Each end idler of our rubber-belt track has two wheels, one on either side of the belt's guide lugs. You're designing the hoop of such a wheel.

Rubber, 15 thick, is vulcanised onto its outside and must run at 550 diameter over a width of 215. Inside, a flat steel web is welded in, with its inner face 80 from the edge that faces the lugs. The web is cut to suit your inside diameter.

The worst load comes when a stone enters the belt: the tensioner gives way at 118 kN, which two wheels share. The wheel turns in mud and water. Eighty are needed each year.

With 15 mm of rubber under a running diameter of 550, the hoop is 520 outside and 215 wide. Only the wall is left to choose.

Each wheel takes 59 kN. Spread over the projected face that is 59,000 / (520 × 215) = 0.53 MPa, and about 14 MPa round the hoop, so the average load doesn't set the wall. The hoop does overhang the web by more than 120 on one side, and a stone loads it locally. I take 9.5 mm plate, which also gives the web's weld a sound footing.

Eighty a year don't pay for a forging, and turning this from solid would waste most of the metal. A strip of S355, about 1,604 long at mid-wall, is rolled to a hoop and butt-welded. It stays a plain cylinder without flanges, since the belt's lugs do the guiding.

CAD program (build123d, mm):

```python
"""Idler rim."""

from build123d import *

T10 = 9.53
WHEEL_W = 215
IDLER_RIM_D = 520


def disc(diameter, x=0, y=0):
    return Face(Wire.make_circle(diameter / 2, Plane((x, y, 0))))


def plate(thickness, outline, holes=(), windows=()):
    """A flat piece on z = 0 with round holes (x, y, d) and cut-outs."""
    with BuildPart() as part:
        with BuildSketch():
            add(outline)
            for cut in [*(disc(d, x, y) for x, y, d in holes), *windows]:
                add(cut, mode=Mode.SUBTRACT)
        extrude(amount=thickness)
    return part.part


outside = IDLER_RIM_D
inside = IDLER_RIM_D - 2 * T10
length = WHEEL_W

result = plate(length, disc(outside), [(0, 0, inside)] if inside else [])
```
